Two of these, one at each side, guide a hardened steel yoke that slides 12.5 mm up and down from mid-stroke in a round chamber of 86 mm diameter. From the mounting face and the chamber's axis, the yoke is 62 mm wide, fills 0.5 to 12.5 mm in height, and has flat sides 16 mm long; an M4 thread below the mounting face lies 37 mm out from the axis. Each shoe must take 75 N of side load and stop the yoke twisting about its line of travel. A crank disc of 20 mm radius turns from 13.5 mm height upwards. There is no oil, only helium; 800 a year.

A dry slide against hardened steel suits a filled bearing grade of PEEK, milled from stock.

The shoe's back is curved to the chamber's 43 mm radius, so side load goes straight into the wall and not through the screw. Its flat front stands 0.08 mm off the yoke. At mid-stroke the contact is 16 × 12 mm, and 75 N gives only 0.4 MPa.

A lip reaches 3 mm over the yoke's front face, again with 0.08 mm of play. When the yoke tries to twist, one side always moves forwards and meets its lip, so two shoes stop it both ways.

The shoe is 24 mm long and 16 mm high, which leaves 3.4 mm of thickness in the lip. It keeps 28 mm from the axis, 8 mm outside the crank disc. One 4.5 mm hole takes the screw, with about 3.7 mm of material on either side.

The part in build123d (millimetres):

```python
"""Guide shoe. One at each side of the yoke passes the crank's tilt to the chamber's wall; their lips keep the yoke from turning."""

from math import cos, radians, sin
from build123d import *

CAVITY_D = 86
YOKE_W = 62
YOKE_H = 36
YOKE_T = 12
SHOE_L, SHOE_H, SHOE_LIP, SHOE_PCD, SHOE_PLAY, SHOE_X = 24, 16, 3, 74, 0.08, -YOKE_T / 2 - 0.5
CLEAR = {3: 3.4, 4: 4.5, 5: 5.5, 6: 6.6}
UP = Align.CENTER, Align.CENTER, Align.MIN


def circle_of(d, count, start=0):
    return [(d / 2 * cos(a), d / 2 * sin(a)) for a in (radians(start + 360 * i / count) for i in range(count))]


SHOE_HOLES = circle_of(SHOE_PCD, 2)


def shoe_outline():
    with BuildSketch() as s:
        Circle(CAVITY_D / 2)
        with Locations((YOKE_W / 2 - SHOE_LIP, 0)):
            Rectangle(CAVITY_D, SHOE_L, align=(Align.MIN, Align.CENTER), mode=Mode.INTERSECT)
    return s.sketch


with BuildPart() as p:
    extrude(shoe_outline(), SHOE_H)
    Box(YOKE_W + 2 * SHOE_PLAY, YOKE_H, YOKE_T / 2 + SHOE_PLAY - SHOE_X, align=UP, mode=Mode.SUBTRACT)
    with Locations(SHOE_HOLES[0]):
        Hole(CLEAR[4] / 2)

result = p.part
```
